Design the part that carries one rotor of a small indoor drone. All distances run outwards from the hub centre.

The part lies on a flat ring, which reaches from 39.7 to 52 mm, and must not stand inwards over its bore. It takes two M3 screws at 45.6 mm, 6 mm either side of the centre line. A leg with two uprights 32 mm apart screws on from below with M3, somewhere between 70 and 115 mm. The drive unit comes up from below. It has M3 screws at 118.4 and 128.4 mm and 3 mm pegs at 123.4 and 133.3 mm. Its body passes up through the part, 11.1 mm round at 140.8 mm and 7.3 mm round at 150 mm, the rotor axis. A propeller guard sits on top with two 3.14 mm pegs at 157.2 mm, 13.9 mm either side, screwed from below.

Motor leads with a plug of 3 × 4 mm must pass upwards near the hub. Thrust reaches 0.6 N. Schools replace broken ones, so keep it cheap: 18,000 a year.

Thrust bends this part over 104 mm, so stiffness counts most. A flat plate of 1.5 mm glass-epoxy, drilled and routed, does it without a mould. With 14 mm of width and 20 GPa the axis rises about 0.6 × 104.4³ / (3 × 20,000 × 3.94) = 2.9 mm.

The plate tapers from about 24 mm at the hub to a waist near 117 mm, then widens into a fork. The fork is open outwards and at least 12.6 mm wide, which clears the 11.1 mm body. Its tips carry the guard's holes. The outer peg hole breaks into the fork through a gap of about 1.9 mm, too narrow for the 3 mm peg to escape.

A slot from 51.5 to 70.4 mm passes the plug. Beside it 13.5 mm of plate remains, at 12 MPa. Five holes at 8 mm pitch, from 78.6 to 110.6 mm, take the leg at the two ends and leave three free. All holes are 3.2 mm, so one drill does them.

CAD program (FreeCAD, mm):

```python
"""Arm."""

import math
import FreeCAD as App
import Part
from FreeCAD import Vector

ROTOR_R = 150  # hub centre to rotor axis
GRID = 8  # hole pitch of the kit
HOLE_D = 3.2
PLATE_T = 1.5  # glass-epoxy: the core of a 1.6 board, without its copper
INSIDE_R = 1.2  # routed inside corners
LEG_SPAN = 4 * GRID
RING_BORE_R = 39.7
RING_HOLE_R, RING_HOLES = 46, 24  # takes four or six arms
ROOT_X = RING_HOLE_R * math.cos(math.pi / RING_HOLES)
ROOT_Y = RING_HOLE_R * math.sin(math.pi / RING_HOLES)
ARM_ROOT, ARM_WAIST = (37, 12), (117, 6.8)
SLOT_IN, SLOT_OUT, SLOT_R = (51.5, 4.3), (70.4, 3.3), 1.5
LEG_X = 78.6
POD_SCREW_X = (118.4, 128.4)
POD_PEG_X = (123.4, 133.3)
FORK_R, FORK_END = 6.3, (157, 7)
EYE_X, EYE_Y, FORK_TIP_R = 7.2, 13.9, 3.6  # from the rotor axis
MODULE, PINION_TEETH, GEAR_TEETH = 0.3, 10, 51
CENTRES = MODULE * (PINION_TEETH + GEAR_TEETH) / 2 + 0.03  # opened, so that the teeth neither bottom nor lose each other at +-0.1


def polar(r, angle):
    return r * math.cos(math.radians(angle)), r * math.sin(math.radians(angle))


def nearest(edges, *points):
    """The upright edges of the plate that stand at the points."""
    return [min(edges, key=lambda e: e.CenterOfMass.distanceToPoint(Vector(x, y, PLATE_T / 2))) for x, y in points]


def both_sides(points):
    return [*points, *[(x, -y) for x, y in reversed(points)]]


def way_out(start, end, centre, r):
    """Where the line from start, inside the circle, towards end crosses the circle."""
    along = (Vector(*end) - Vector(*start)).normalize()
    offset = Vector(*start) - Vector(*centre)
    b = offset.dot(along)
    t = -b + math.sqrt(b * b + r * r - offset.dot(offset))
    return start[0] + t * along.x, start[1] + t * along.y


def arm_holes():
    row = [LEG_X + k * GRID for k in range(LEG_SPAN // GRID + 1)] + [*POD_SCREW_X, *POD_PEG_X]
    return [(x, 0) for x in row] + both_sides([(ROOT_X, ROOT_Y), (ROTOR_R + EYE_X, EYE_Y)])


def arm_plate():
    eye_x, motor_x = ROTOR_R + EYE_X, ROTOR_R - CENTRES
    shoulder = (eye_x, EYE_Y - 1.2)
    tip_x, tip_y = polar(FORK_TIP_R, -35)
    tip = (eye_x + tip_x, EYE_Y + tip_y)
    neck = way_out(shoulder, ARM_WAIST, (eye_x, EYE_Y), FORK_TIP_R)
    root = way_out(ARM_ROOT, ARM_WAIST, (0, 0), RING_BORE_R)

    corners = both_sides([SLOT_OUT, SLOT_IN])
    slot_wire = Part.makePolygon([Vector(x, y, 0) for x, y in corners + corners[:1]])
    slot = Part.Face(slot_wire).extrude(Vector(0, 0, PLATE_T))
    slot = slot.makeFillet(SLOT_R, nearest(slot.Edges, *corners))

    fork = [(motor_x, FORK_R), FORK_END, tip, neck, ARM_WAIST, root]
    points = [Vector(x, y, 0) for x, y in both_sides(fork)]
    # the sides that are arcs, by their first point, and a point on each
    arcs = {
        2: Vector(eye_x, EYE_Y + FORK_TIP_R, 0),
        5: Vector(RING_BORE_R, 0, 0),
        8: Vector(eye_x, -EYE_Y - FORK_TIP_R, 0),
        11: Vector(motor_x - FORK_R, 0, 0),
    }
    edges = []
    for i, start in enumerate(points):
        end = points[(i + 1) % len(points)]
        side = Part.Arc(start, arcs[i], end) if i in arcs else Part.LineSegment(start, end)
        edges.append(side.toShape())
    plate = Part.Face(Part.Wire(edges)).extrude(Vector(0, 0, PLATE_T))
    plate = plate.makeFillet(INSIDE_R, nearest(plate.Edges, *both_sides([neck, FORK_END])))
    plate = plate.makeFillet(4 * GRID, nearest(plate.Edges, *both_sides([ARM_WAIST])))
    plate = plate.makeFillet(INSIDE_R / 2, nearest(plate.Edges, *both_sides([root])))
    return plate.cut(slot)


arm = arm_plate()
for x, y in arm_holes():
    arm = arm.cut(Part.makeCylinder(HOLE_D / 2, PLATE_T + 2, Vector(x, y, -1)))

result = arm
Part.show(result)
```
